This is the floor of a guarded camera quadcopter. It carries four motors, the electronics and the posts of the upper deck. Datum: the middle between the rotors, y aft, in mm.

- Rotors at (±109, ±88), 152 mm propellers above the plate; 12.4 N lift each. Motors: four M3 on a 16 mm circle, 45 degrees off the line to the middle; the shaft end needs relief.
- Three 2 mm wires run from each motor to the middle.
- M3 posts: 83.5 from each rotor axis at 0, 45 and 90 degrees in the outer quarter; also (±25, ±129.5), (±36, ±44.5), (±109, 0).
- Bumpers wrap the outer quarters at 87.8 radius.
- Boards: M3 on a 30.5 square at the datum; M2 on a 20 square at y = -96 and a 25.5 square at y = 98.
- A 4 mm hex key passes upward at x = ±13, y = -72 to -64.
- Outdoor use; 40 a year.

The plate must hold the motors stiffly yet let air through, so it is a flat web of rings and spokes routed from 4 mm phenolic laminate, which also insulates the boards.

Each rotor gets a 159 mm opening, 3.5 mm beyond the blade tips, inside a ring 8 mm wide. The motor stands on a pad of 16 mm radius with a 7 mm hole for the shaft end. Three spokes 10 mm wide hold it: two go to the outer ring, and one runs toward the middle and carries the wires. One spoke alone under 12.4 N at 79.5 mm, from the rotor's axis to the ring, would see 37 MPa.

Corners between spokes and ring have 5 mm radii, which spread the stress and suit a router. Two slots, 17 x 8 mm, pass the key over its whole range. Windows in the floor and waist save mass, and eight 4 mm holes drain it.

The model, in FreeCAD:

```python
"""Lower plate."""

import math
import FreeCAD as App
import Part
from FreeCAD import Vector

SIDES = (1, -1)
M2_CLEAR = 2.4
M3_CLEAR = 3.2
ROTOR_X, ROTOR_Y = 109, 88
RING_IN, RING_OUT, POST_CIRCLE = 79.5, 87.5, 83.5  # radii
NOSE_Y, NOSE_R, WAIST_R = 134, 20, 30
LOWER_T = 4
POST_ANGLES = (0, 45, 90)
END_POST, BAY_POST = (25, 129.5), (36, 44.5)
SPOKE_W, SPOKE_R, PAD_R, SHAFT_RELIEF = 10, 5, 16, 7
SPOKE_ANGLE = math.degrees(math.atan2(ROTOR_Y, ROTOR_X))
QUARTERS = [(1, -1), (-1, -1), (-1, 1), (1, 1)]  # front left, front right, rear right, rear left
ROTORS = [(a * ROTOR_X, b * ROTOR_Y) for a, b in QUARTERS]
SPOKE_PLACES = [App.Placement(Vector(x, y, 0), App.Rotation(Vector(0, 0, 1), math.degrees(math.atan2(-y, -x)) - 90)) for x, y in ROTORS]  # y runs along the inner spoke
RING_POSTS = [(a * (ROTOR_X + POST_CIRCLE * math.cos(math.radians(t))), b * (ROTOR_Y + POST_CIRCLE * math.sin(math.radians(t)))) for a, b in QUARTERS for t in POST_ANGLES]
BODY_POSTS = [(a * x, b * y) for x, y in (END_POST, BAY_POST) for a, b in QUARTERS] + [(a * ROTOR_X, 0) for a in SIDES]
POSTS = RING_POSTS + BODY_POSTS
LOWER_WINDOW = (31, 82, 33, 10)  # base at x, tip at x, half width, corner radius
FLOOR_WINDOWS = [(0, -118, 30, 10), (0, 0, 20, 20), (0, -38, 26, 24), (0, 98, 16, 30)]
WINDOW_R = 2.5
DRAINS = [(a * 24, y) for a in SIDES for y in (-53, -61, -98, -115)]
DRAIN_D = 4
KEY_SLOT_Y, KEY_SLOT_L, KEY_SLOT_W = -68, 17, 8  # a straight key reaches the camera's screws from below, at 0 to 9 degrees of tilt
MOTOR_HOLES = 16
MOTOR_SCREWS = [(MOTOR_HOLES / 2 * math.cos(math.radians(t)), MOTOR_HOLES / 2 * math.sin(math.radians(t))) for t in (45, 135, 225, 315)]
CAMERA_SCREWS = [(a * 13, -20) for a in SIDES]
STACK = 30.5
STACK_SCREWS = [(a * STACK / 2, b * STACK / 2) for a, b in QUARTERS]
REGULATOR_Y = -96
REGULATOR_HOLES = 20
REGULATOR_SCREWS = [(a * REGULATOR_HOLES / 2, REGULATOR_Y + b * REGULATOR_HOLES / 2) for a, b in QUARTERS]
VTX_Y = 98
VTX_HOLES = 25.5
VTX_SCREWS = [(a * VTX_HOLES / 2, VTX_Y + b * VTX_HOLES / 2) for a, b in QUARTERS]


def polar(radius, angle):
    return radius * math.cos(math.radians(angle)), radius * math.sin(math.radians(angle))


def line(a, b):
    return Part.LineSegment(a, b).toShape()


def arc(a, b, c):
    return Part.Arc(a, b, c).toShape()


def short_arc(a, b, centre, radius):
    """The shorter arc from a to b about the centre."""
    middle = centre + ((a - centre) + (b - centre)).normalize() * radius
    return arc(a, middle, b)


def prism(edges):
    return Part.Face(Part.Wire(edges)).extrude(Vector(0, 0, LOWER_T))


def round_corners(solid, radius):
    """Fillet the upright edges."""
    return solid.makeFillet(radius, [e for e in solid.Edges if e.BoundBox.ZLength > LOWER_T / 2])


def holes(places, diameter):
    return [Part.makeCylinder(diameter / 2, LOWER_T + 2, Vector(x, y, -1)) for x, y in places]


def frame_quarter():
    """The quarter of the plate's outline at +x, +y."""
    centre = Vector(ROTOR_X, ROTOR_Y, 0)
    nose = Vector(ROTOR_X - math.sqrt((RING_OUT + NOSE_R) ** 2 - (NOSE_Y + NOSE_R - ROTOR_Y) ** 2), NOSE_Y + NOSE_R, 0)
    waist = Vector(ROTOR_X + math.sqrt((RING_OUT + WAIST_R) ** 2 - ROTOR_Y**2), 0, 0)
    start, end = (centre + (p - centre).normalize() * RING_OUT for p in (nose, waist))
    origin = Vector(0, 0, 0)
    front = Vector(0, NOSE_Y, 0)
    nose_start = Vector(nose.x, NOSE_Y, 0)
    waist_start = Vector(waist.x - WAIST_R, 0, 0)
    return prism([
        line(origin, front),
        line(front, nose_start),
        short_arc(nose_start, start, nose, NOSE_R),
        arc(start, centre + Vector(*polar(RING_OUT, 45), 0), end),
        short_arc(end, waist_start, waist, WAIST_R),
        line(waist_start, origin),
    ])


def waist_windows(base, tip, half, radius):
    corners = [Vector(base, -half, 0), Vector(tip, 0, 0), Vector(base, half, 0)]
    window = Part.Face(Part.makePolygon(corners + corners[:1])).extrude(Vector(0, 0, LOWER_T))
    window = round_corners(window, radius)
    return [window, window.mirror(Vector(0, 0, 0), Vector(1, 0, 0))]


def rotor_openings():
    """The three openings between the spokes of a ring."""
    centre = Vector(ROTOR_X, ROTOR_Y, 0)
    openings = Part.makeCylinder(RING_IN, LOWER_T, centre)
    openings = openings.cut(Part.makeCylinder(PAD_R, LOWER_T + 2, centre - Vector(0, 0, 1)))
    for angle in (POST_ANGLES[0], POST_ANGLES[-1], 180 + SPOKE_ANGLE):
        spoke = Part.makeBox(RING_OUT, SPOKE_W, LOWER_T + 2, Vector(0, -SPOKE_W / 2, -1))
        spoke.Placement = App.Placement(centre, App.Rotation(Vector(0, 0, 1), angle))
        openings = openings.cut(spoke)
    return [round_corners(opening, SPOKE_R) for opening in openings.Solids]


def floor_window(x, y, width, length):
    box = Part.makeBox(width, length, LOWER_T, Vector(x - width / 2, y - length / 2, 0))
    return round_corners(box, WINDOW_R)


def key_slot(x, y):
    r = KEY_SLOT_W / 2
    h = KEY_SLOT_L / 2 - r
    a, b = Vector(x + r, y - h, 0), Vector(x + r, y + h, 0)
    c, d = Vector(x - r, y + h, 0), Vector(x - r, y - h, 0)
    return prism([
        line(a, b),
        arc(b, Vector(x, y + h + r, 0), c),
        line(c, d),
        arc(d, Vector(x, y - h - r, 0), a),
    ])


quarter = frame_quarter().cut(rotor_openings())
half = quarter.fuse(quarter.mirror(Vector(0, 0, 0), Vector(0, 1, 0)))
plate = half.fuse(half.mirror(Vector(0, 0, 0), Vector(1, 0, 0))).removeSplitter()

cutters = holes(POSTS, M3_CLEAR)
cutters += waist_windows(*LOWER_WINDOW)
cutters += [floor_window(*window) for window in FLOOR_WINDOWS]
cutters += [key_slot(x, KEY_SLOT_Y) for x, _ in CAMERA_SCREWS]
cutters += holes(ROTORS, SHAFT_RELIEF)
for place in SPOKE_PLACES:
    screws = [place.multVec(Vector(x, y, 0)) for x, y in MOTOR_SCREWS]
    cutters += holes([(p.x, p.y) for p in screws], M3_CLEAR)
cutters += holes(STACK_SCREWS, M3_CLEAR)
cutters += holes(REGULATOR_SCREWS + VTX_SCREWS, M2_CLEAR)
cutters += holes(DRAINS, DRAIN_D)

result = plate.cut(cutters)
Part.show(result)
```
